- Connects a control valve to a heat exchanger's inlet so that the valve can be set at any angle and taken off.
- Datum: this part's sealing face, toward the exchanger.
- A flat gasket, 55 x 42 x 3 mm, lies on that face. Beyond it is the exchanger's G2 male nozzle.
- A bought union nut pulls the joint together. Its hole is 51 mm, the web behind the flange is 4 mm thick, and it engages 10 mm of thread. It must slide back clear of the nozzle.
- The valve, in stainless 316, ends in a neck 45.8 mm in diameter and 3 mm long, on a 60 mm face.
- Building water, 95 l/min through a 37 mm bore, up to 4.1 bar.
- 500 a year.

The joint needs a flange that can turn inside its nut, on a piece that becomes one with the valve. This is a plain turning from 316 hollow bar, welded to the valve with the nut already on it.

The flange is 55.5 mm in diameter and 4 mm thick. It covers the gasket and overlaps the nut's hole by 2.25 mm all round. Pressure over the gasket's 55 mm gives 970 N, or 2.6 MPa on that ring.

The barrel is 50 mm, a loose fit in the nut's 51 mm hole. At 24 mm overall length, less flange and web, the nut can slide back 16 mm. It needs 10 mm to leave the thread, so some room remains for the weld.

The far end has a 46 mm recess, 3 mm deep, for the valve's neck. It centres the two for welding and keeps the 37 mm bore in line.

The part in OpenSCAD (millimetres):

```openscad
// Valve stub.

$fn = 96;

UNION_D = 55.5;
UNION_FLANGE = 4;
PIPE_BORE = 37;
BOX_T = 3;
VALVE_NECK = 46;
STUB_L = 24;

// A solid of revolution about z from [diameter, z] corners.
module turned(profile) {
    rotate_extrude()
        polygon([for (p = profile) [p[0] / 2, p[1]]]);
}

// Corners of the flange that a union nut pulls on; its face is z = 0.
function union_end(d) = [
    [d, -UNION_FLANGE],
    [UNION_D, -UNION_FLANGE],
    [UNION_D, 0],
    [PIPE_BORE, 0]
];

turned(concat(
    [
        [PIPE_BORE, BOX_T - STUB_L],
        [VALVE_NECK, BOX_T - STUB_L],
        [VALVE_NECK, -STUB_L],
        [50, -STUB_L]
    ],
    union_end(50)
));
```
